- Hangs a laser scanner upside down through an opening in a steel sheet, so that its head looks out below.
- Datum: top of the sheet, on the scanner's axis.
- Scanner: 260 g, square body 66 x 66 mm. Its mounting face points up and must lie 24.5 mm above the datum, level with the sheet. Four M3 threads on a 44 mm square.
- Its plug leaves rearward, 14.5 mm above the datum.
- The sheet has four M4 studs, 20 mm ahead and behind, 54 mm to each side.
- A cover plate lies 71.5 mm above the datum.
- The scanner is fitted from below and screwed from above.
- The robot drives at 1 m/s over small sills, indoors.
- Need: 120 a year.

The scanner must hang level at a set height and keep its plug free to the rear. A bridge does both: two feet, two legs and a top, open in front and behind.

It is laser cut from 2 mm DC01, folded four times and zinc plated. Inside, the legs are 72 mm apart, 3 mm clear of the body on each side. The top's underside is 24.5 mm above the sheet, exactly where the mounting face belongs.

The 2 mm sheet is ample for 260 g. The bridge is 60 mm long, which takes in both rows of screws. The top has four 3.4 mm holes and the feet four of 4.5 mm. The feet reach 64 mm from the axis, so a nut sits flat on each stud, clear of the bend.

The model, in build123d:

```python
"""Lidar bracket."""

from build123d import *

CLEAR = {3: 3.4, 4: 4.5, 5: 5.5, 6: 6.6, 8: 9}  # clearance holes, ISO 273
SKIN = 1.5
SLOT_Z = 226
LIDAR_Z = 252
LIDAR_BASE = 66
LIDAR_PITCH = 44
LIDAR_STUD_X, LIDAR_STUD, BRACKET_T = 20, 54, 2


def bent(corners, t, radii, plane=Plane.XY):
    """Section of a bent sheet. The metal lies left of the corners; radii are the inside ones."""
    points = [Vector(*c) for c in corners]
    ways = [(b - a).normalized() for a, b in zip(points, points[1:])]
    normals = [Vector(-w.Y, w.X) for w in ways]
    mitres = [normals[0], *((a + b) / (1 + a.dot(b)) for a, b in zip(normals, normals[1:])), normals[-1]]
    others = [p + m * t for p, m in zip(points, mitres)]
    turns_left = [a.cross(b).Z > 0 for a, b in zip(ways, ways[1:])]
    radii = radii if isinstance(radii, list) else [radii] * len(turns_left)
    with BuildSketch(plane) as section:
        with BuildLine():
            Polyline(*points, *others[::-1], close=True)
        make_face()
        for point, other, left, r in zip(points[1:], others[1:], turns_left, radii):
            fillet(section.vertices().sort_by_distance(point)[0], r + t * left)
            fillet(section.vertices().sort_by_distance(other)[0], r + t * (not left))
    return section.sketch


rise, leg, foot = LIDAR_Z + BRACKET_T - SLOT_Z - SKIN, LIDAR_BASE / 2 + 3, LIDAR_STUD + 10
with BuildPart() as bracket:
    extrude(bent([(-foot, 0), (-leg, 0), (-leg, rise - BRACKET_T), (leg, rise - BRACKET_T), (leg, 0), (foot, 0)], BRACKET_T, BRACKET_T, Plane.YZ), 30, both=True)
    with GridLocations(LIDAR_PITCH, LIDAR_PITCH, 2, 2):
        Hole(CLEAR[3] / 2)
    with GridLocations(2 * LIDAR_STUD_X, 2 * LIDAR_STUD, 2, 2):
        Hole(CLEAR[4] / 2)

result = bracket.part
```
